A reducer on the side of a robot's wrist has its input gears standing out behind its case. They run in grease and need a lid that also survives knocks from car-body panels. Measure from the case's rear face, outward.

- The case is 234 mm across, with a 180 mm spigot standing 5 mm proud and an O-ring round it.
- Five M6 threads lie on a 216 mm circle.
- The gears reach 20 mm out and 80.3 mm from the axis.
- The lid must give access for filling grease, on the axis.
- It rides at the end of the arm, so it should be light.
- Weld spatter and dust outside, 0 to 45 °C.
- 10,000 a year.

Light weight, a grease-tight face and resistance to knocks point to a thick aluminium lid, not sheet. It is A356, sand-cast as a plain round dish, then turned on its joint face and drilled. The shape draws straight from the mould and needs no core.

The flange is 10 mm thick and just under the case's 234 mm, so no edge stands out to catch a panel. It covers the O-ring, and a 180 mm recess, 6 mm deep, centres it on the 5 mm spigot.

Inside, the dish is 25 mm deep and at least 85 mm in radius. That leaves about 5 mm round the gears and 5 mm beyond them. The roof is 10 mm thick and the lid stands 35 mm high, with a rounded outer edge that lets parts slide off. A threaded M10 × 1 hole in the middle takes the grease plug.

The part in CadQuery (millimetres):

```python
"""Bend cover."""

import cadquery as cq

STOCK = 3  # on cast faces that are machined
LEAD_IN = 0.8
CLEAR = {3: 3.2, 4: 4.5, 5: 5.5, 6: 6.6, 8: 9, 10: 11, 12: 13.5, 16: 17.5}

BEND_SPIGOT_D = 180
BEND_COVER_H = 35


def outline(points):
    """A sketch through points (a, b) or (a, b, corner radius)."""
    corners = [p[:2] for p in points]
    sketch = cq.Sketch().polygon(corners + corners[:1])
    for a, b, radius in (p for p in points if len(p) == 3):
        sketch.reset().vertices(cq.selectors.NearestToPointSelector((a, b, 0))).fillet(radius)
    return sketch.reset()


def spun(points):
    """A body of revolution through points (r, z) about the z axis."""
    return cq.Workplane("XZ").placeSketch(outline(points)).revolve(360, (0, 0, 0), (0, 1, 0))


BEND_COVER_T = 10
BEND_COVER_SCREW_CIRCLE = 216
PILOT_DEPTH = 6
GREASE_PORT_D = 10


def bend_cover_casting():
    return spun([(87, -STOCK), (116.5, -STOCK), (116, BEND_COVER_T, 2), (100, BEND_COVER_T, 2), (94, BEND_COVER_H, 8), (0, BEND_COVER_H), (0, BEND_COVER_H - 10), (85, BEND_COVER_H - 10, 5)])


joint_face = cq.Workplane("XY").circle(240 / 2).extrude(-(STOCK + 1))
pilot_r = BEND_SPIGOT_D / 2
pilot = spun([(0, 0), (pilot_r + LEAD_IN, 0), (pilot_r, LEAD_IN), (pilot_r, PILOT_DEPTH), (0, PILOT_DEPTH)])

cover = (
    bend_cover_casting()
    .cut(joint_face)
    .cut(pilot)
    .copyWorkplane(cq.Workplane("XY", origin=(0, 0, BEND_COVER_T)))
    .polarArray(BEND_COVER_SCREW_CIRCLE / 2, 0, 360, 5)
    .hole(CLEAR[6])
    .copyWorkplane(cq.Workplane("XY", origin=(0, 0, BEND_COVER_H)))
    .hole(GREASE_PORT_D)
)

result = cover
```
